Design the fixed foot of a washable robot arm, 300 a year. Heights are from the table. The table offers four M10 bolts from below on a 170 mm square, and the foot must fit one way only.

At 172 mm stands a reducer with a 72 mm spigot and eight M6 threads on a 96 mm circle, reached from below, and a 5 mm dowel hole on the same circle. A sealing ring, 190 mm across with a 178 mm spigot 5 mm long, rests at 196 mm. A motor 60 mm square and 100 mm long hangs inside, 55 mm off the turning axis, from four M5 spacers on a 117 mm circle. A 3 mm panel, 183 mm square with 58.5 mm corners, closes the underside, lower face at 20 mm, with twelve M4 screws.

The arm applies about 280 N m of tilting and 265 N m of twist. Hot jets strike the outside. Stay within 230 mm square.

The foot has to carry tilt and twist, and also house a motor and shed water. A hollow A356 sand casting round one core does this in one piece, and a pattern is affordable at 300 a year.

The outside runs from a 204 mm square foot to a 194 mm round at 170 mm, and draws in to 189 mm under the sealing ring, so no ledge holds water. Walls are 9 mm. Tilting over a corner, the worst case, puts 280 / 0.24 = 1170 N on one bolt, so four blind M10 threads, 16 mm deep, are ample and let no water through. Two 8 mm dowel holes lie off the symmetry, so the foot fits one way.

A 10 mm deck carries the reducer on its upper face and the motor's spacers below. A reamed hole on the screw circle clocks the reducer. The panel sits in a pocket 23 mm deep, with a further 1 mm recess for its gasket, so metal meets metal at the screws. Four cored 10 mm holes in the deck bolt the raw casting to the mill.

CAD program (CadQuery, mm):

```python
"""Base."""

import math
import cadquery as cq

STOCK = 2  # on cast faces that are machined
LEAD_IN = 0.5
EDGE_BREAK = 0.4
PITCH = {4: 0.7, 10: 1.5}
CLEARANCE = {6: 6.6}


def polar(radius, angle):
    return radius * math.cos(math.radians(angle)), radius * math.sin(math.radians(angle))


def circle_of(diameter, count, start=0.0):
    return [polar(diameter / 2, start + 360 * k / count) for k in range(count)]


def corners_of(x, y):
    return [(x, y), (-x, y), (-x, -y), (x, -y)]


S_PILOT = 72
S_DECK_SCREWS = (6, 96, 8)  # size, circle, count
BASE_FOOT, BASE_TOP_D, BASE_BLEND, BASE_TOP, BASE_WALL = 204, 194, 170, 196, 9
FOOT_CORNER = [(12, 33), (22, 24), (12, 33)]  # radius and sweep of its three arcs
TOP_START = -9  # angle at which the circle of the round top starts
DECK, DECK_UNDER = 172, 162
CLAMP_HOLES, CLAMP_HOLE = circle_of(154, 4, 20), 10  # cored in the deck, to bolt the raw casting to the mill's table
PLATE_POCKET, PLATE_OPENING, PLATE_SEAT, LEDGE = (186, 60), (160, 48), 23, 10
PLATE_RECESS = (168, 52)  # for the gasket, inside the screws
GASKET_ROOM = 1
PLATE_SPOTS = corners_of(87, 30) + corners_of(30, 87) + corners_of(71, 71)
S_RING_SPIGOT = 178
S_SPACER_CIRCLE = 117
BASE_DOWELS = [(72, -91), (-91, 72)]  # they fit one way round only


def turn(profile):
    """Revolves a profile of (radius, height) about z."""
    return cq.Workplane("XZ").polyline(profile).close().revolve(360, (0, 0, 0), (0, 1, 0))


def rod(d, z0, z1, spots=((0, 0),)):
    """Cylinders from z0 to z1."""
    return cq.Workplane("XY", origin=(0, 0, z0)).pushPoints(spots).circle(d / 2).extrude(z1 - z0)


def slab(size, corner, z0, z1):
    """A square block with rounded corners from z0 to z1."""
    return (
        cq.Workplane("XY", origin=(0, 0, z0))
        .box(size, size, z1 - z0, centered=(True, True, False))
        .edges("|Z")
        .fillet(corner)
    )


def seat(d, top, depth):
    """A bore with a lead-in, down from the height top."""
    r = d / 2
    return turn([(0, top - depth), (r, top - depth), (r, top - LEAD_IN), (r + LEAD_IN, top), (0, top)])


def blind_holes(z, spots, d, depth, kind):
    """Equal holes that go up from height z and end in a drill point. kind: tapped or reamed."""
    # the full drill goes past the thread or the reamer
    if kind == "tapped":
        core, drilled = (d - PITCH[d]) / 2, depth + 2 * PITCH[d]
    else:
        core, drilled = (d - 0.2) / 2, depth + 0.6
    tip = drilled + core * math.tan(math.radians(20))
    tool = turn([(0, 0), (d / 2, 0), (d / 2, depth), (core, depth), (core, drilled), (0, tip)]).val()
    return (
        cq.Workplane("XY", origin=(0, 0, z))
        .pushPoints(spots)
        .eachpoint(lambda loc: tool.moved(loc), True)
    )


def base_foot(z, inset):
    """The foot's outline: four flats, with three arcs at each corner."""
    x, y, angle = 0, 0, 0
    corner = [(x, y)]
    for radius, sweep in FOOT_CORNER:
        dx, dy = polar(radius - inset, angle)
        cx, cy = x - dx, y - dy
        for turned in (angle + sweep / 2, angle + sweep):
            dx, dy = polar(radius - inset, turned)
            x, y = cx + dx, cy + dy
            corner.append((x, y))
        angle += sweep

    half = BASE_FOOT / 2 - inset
    flat = half - y
    quarter = [(half + px, flat + py) for px, py in corner]
    wire = cq.Workplane("XY", origin=(0, 0, z)).moveTo(half, -flat)
    for _ in range(4):
        wire = wire.lineTo(*quarter[0])
        for middle, end in zip(quarter[1::2], quarter[2::2]):
            wire = wire.threePointArc(middle, end)
        quarter = [(-py, px) for px, py in quarter]
    return wire.wire().val()


def base_top(z, inset):
    circle = cq.Wire.makeCircle(BASE_TOP_D / 2 - inset, cq.Vector(0, 0, z), cq.Vector(0, 0, 1))
    return circle.rotate(cq.Vector(0, 0, 0), cq.Vector(0, 0, 1), TOP_START)


def base_shell(inset):
    return cq.Workplane(obj=cq.Solid.makeLoft([base_foot(-STOCK, inset), base_top(BASE_BLEND, inset)], True))


def base_skin():
    r = BASE_TOP_D / 2
    return base_shell(0).union(
        turn([(0, BASE_BLEND), (r, BASE_BLEND), (r - 0.6, BASE_TOP - 4), (r - 3.6, BASE_TOP + STOCK), (0, BASE_TOP + STOCK)])
    )


def base_room():
    return (
        base_shell(BASE_WALL)
        .intersect(slab(300, 1, PLATE_SEAT + LEDGE + 2, DECK_UNDER - STOCK))
        .union(slab(PLATE_OPENING[0], PLATE_OPENING[1], 0, PLATE_SEAT + LEDGE + 10))
        .union(slab(PLATE_POCKET[0] - 2 * STOCK, PLATE_POCKET[1] - STOCK, -STOCK, PLATE_SEAT - STOCK))
        .union(rod(S_PILOT - 2 * STOCK, DECK_UNDER - 10, DECK + 10))
        .union(rod(CLAMP_HOLE, DECK_UNDER - 10, DECK + 10, CLAMP_HOLES))
        .union(turn([(0, DECK + STOCK), (66, DECK + STOCK), (72, DECK - 3), (82, DECK - 3), (87, DECK + 2), (87, BASE_TOP + STOCK), (0, BASE_TOP + STOCK)]))
    )


def make_base():
    size, circle, count = S_DECK_SCREWS
    base = base_skin().cut(base_room())

    # foot and plate seat
    base = (
        base.cut(slab(BASE_FOOT + 6, 10, -6, 0))
        .cut(slab(PLATE_POCKET[0], PLATE_POCKET[1], -1, PLATE_SEAT))
        .cut(slab(PLATE_RECESS[0], PLATE_RECESS[1], PLATE_SEAT - 1, PLATE_SEAT + GASKET_ROOM))
        .cut(blind_holes(0, corners_of(85, 85), 10, 16, "tapped"))
        .cut(blind_holes(0, BASE_DOWELS, 8, 10, "reamed"))
        .cut(blind_holes(PLATE_SEAT, PLATE_SPOTS, 4, 8.5, "tapped"))
    )

    # top and deck
    base = (
        base.cut(rod(BASE_TOP_D, BASE_TOP, BASE_TOP + 6))
        .cut(seat(S_RING_SPIGOT, BASE_TOP, 6))
        .cut(rod(128, DECK, DECK + 6))
        .cut(rod(127, DECK_UNDER - 8, DECK_UNDER))
        .cut(seat(S_PILOT, DECK, DECK - DECK_UNDER))
        .cut(rod(CLEARANCE[size], DECK_UNDER, DECK, circle_of(circle, count, 180 / count)))
        .cut(rod(5, DECK_UNDER, DECK, [polar(circle / 2, 180)]))  # the dowel that clocks the joint
        .cut(rod(5, DECK_UNDER, DECK, circle_of(S_SPACER_CIRCLE, 4)))
    )

    # outer edge of the foot
    foot_edges = base.faces("<Z").val().outerWire().Edges()
    return base.newObject(foot_edges).chamfer(EDGE_BREAK)


result = make_base()
```
